Three of these are needed a year, one for each machine. The part links a lift cylinder's rod to the post that it raises.

- The post has two walls, each 25.4 mm thick in all, with 40 mm holes drilled in line. Their outer faces are 311.5 mm apart.
- Between them sits the rod's eye, a tube 259.7 mm long, 80 mm outside, bored 40.05 mm.
- The stalled cylinder pushes with 80 kN. The joint hardly turns.
- It must go in from one side, stay put, and come out again with hand tools. A standard retaining cap of 48 mm with a 13.5 mm hole is available for the far end.
- Wet, salty surroundings.

I turn a headed pin from 42CrMo4, 39.95 mm in diameter, which slides into 40 mm holes by hand. The head, 50 mm across and 8 mm thick, stops it on one side. The far end has a blind M12 thread, 24 mm deep, for the bolt that holds the cap.

Below the head the pin measures 311.8 mm, 0.3 mm more than the post is wide. The bolt therefore clamps the cap on the pin and does not squeeze the post's walls together.

Each wall takes 40 kN. At the capped end the thread's drilled hole reaches past the wall and leaves 1,171 mm² of pin, so the shear there is 40,000 / 1,171 = 34 MPa. The pin presses on each wall with 39 MPa. The eye is far stiffer than the pin, so it bears near its ends, close to the walls, and keeps the bending down. I still want alloy steel for what bending remains. Small chamfers lead the pin in, and zinc plating slows the rust.

The model, in FreeCAD:

```python
"""Lift rod pin."""

import math
import FreeCAD as App
import Part
from FreeCAD import Vector

T13 = 12.7
T16 = 15.88
PITCH = {3: 0.5, 6: 1, 8: 1.25, 10: 1.5, 12: 1.75, 16: 2, 20: 2.5}
PAD_GAP = 19.05
COLUMN_W = 356
COLUMN_WALL = T16
MAST_W = COLUMN_W - 2 * COLUMN_WALL - 2 * PAD_GAP
LIFT_PIN_D = 40


def outline(*points):
    """A polygon face in the XZ plane."""
    points = [Vector(x, 0, z) for x, z in points]
    return Part.Face(Part.makePolygon(points + points[:1]))


def blind_hole(d, depth, top=0.0, down=True):
    """In a turned piece's half section: a tapped hole, and its core drill's point."""
    way, core = (-1 if down else 1), (d - PITCH[d]) / 2
    drilled = depth + 3 * PITCH[d]
    return [(d / 2, top), (d / 2, top + way * depth), (core, top + way * depth), (core, top + way * drilled),
            (0, top + way * (drilled + core / math.tan(math.radians(59))))]


PIN_HEAD, PIN_PLAY, PIN_THREAD = 8, 0.05, 24
d = LIFT_PIN_D
grip = MAST_W + 2 * T13

r, head, length = (d - PIN_PLAY) / 2, d / 2 + 5, grip + 0.3
section = outline((0, PIN_HEAD), (head - 1, PIN_HEAD), (head, PIN_HEAD - 1), (head, 0), (r, 0), (r, 1 - length), (r - 1, -length),
                  *blind_hole(12, PIN_THREAD, -length, down=False))
part = section.revolve(Vector(0, 0, 0), Vector(0, 0, 1), 360)

result = part
Part.show(result)
```
